- Joins a swivel castor to the tail of a vehicle's balance beam.
- Datum: the castor's swivel axis, at the top of its mounting plate. That plate is 90 × 90 × 6 mm, with four 9 mm holes at ±35 mm both ways.
- The beam is a 15 mm upright S355 plate. Its level underside is 8 mm above the castor's plate. It lies between 5 and 20 mm to one side of the axis and runs from 90 mm ahead of it to 35 mm behind.
- M8 lock nuts, 13 mm across flats, must be reached from above.
- The castor carries up to 3.3 kN, and its wheel trails 20 mm from the axis in any direction.
- Left and right beams should take the same piece.
- Yearly need: 400.

The load rarely stands under the beam. With the wheel trailing away from it, 3.3 kN acts 25 mm from the beam's near face and bends the pad by 82 N m. The beam ends 12 mm short of the pad's rear edge, so it holds 82 mm of the pad's width. Over that width and a thickness of 8 mm that is 82,500 / (82 × 8² / 6) = 94 MPa, without counting the castor's own plate. S355 takes this easily and welds well to the beam.

The pad is a laser-cut square of 94 mm, 2 mm larger than the castor's plate on each side, with corners of 10 mm radius. Its four 9 mm holes match the castor. The nearer nuts stay about 7 mm from the beam's face, which leaves room for the weld.

The hole pattern is the same both ways, so one piece serves left and right. It is welded on after the beam has been bored.

The model, in FreeCAD:

```python
"""Castor pad. Welded under the balance beam's tail."""

import FreeCAD as App
import Part
from FreeCAD import Vector


def corners(x, y):
    return [(i * x, j * y) for j in (-1, 1) for i in (-1, 1)]


CLEAR = {3: 3.4, 4: 4.5, 5: 5.5, 6: 6.6, 8: 9, 10: 11, 12: 13.5}  # ISO 273 medium
CASTOR_PLATE = 90
CASTOR_HOLES = corners(35, 35)
PAD_T = 8

side = CASTOR_PLATE + 4
pad = Part.makeBox(side, side, PAD_T, Vector(-side / 2, -side / 2, 0))
upright = [
    e for e in pad.Edges
    if abs(e.Vertexes[0].Z - e.Vertexes[-1].Z) > PAD_T / 2
]
pad = pad.makeFillet(10, upright)

holes = [
    Part.makeCylinder(CLEAR[8] / 2, PAD_T + 2, Vector(x, y, -1))
    for x, y in CASTOR_HOLES
]
pad = pad.cut(holes)

result = pad
Part.show(result)
```
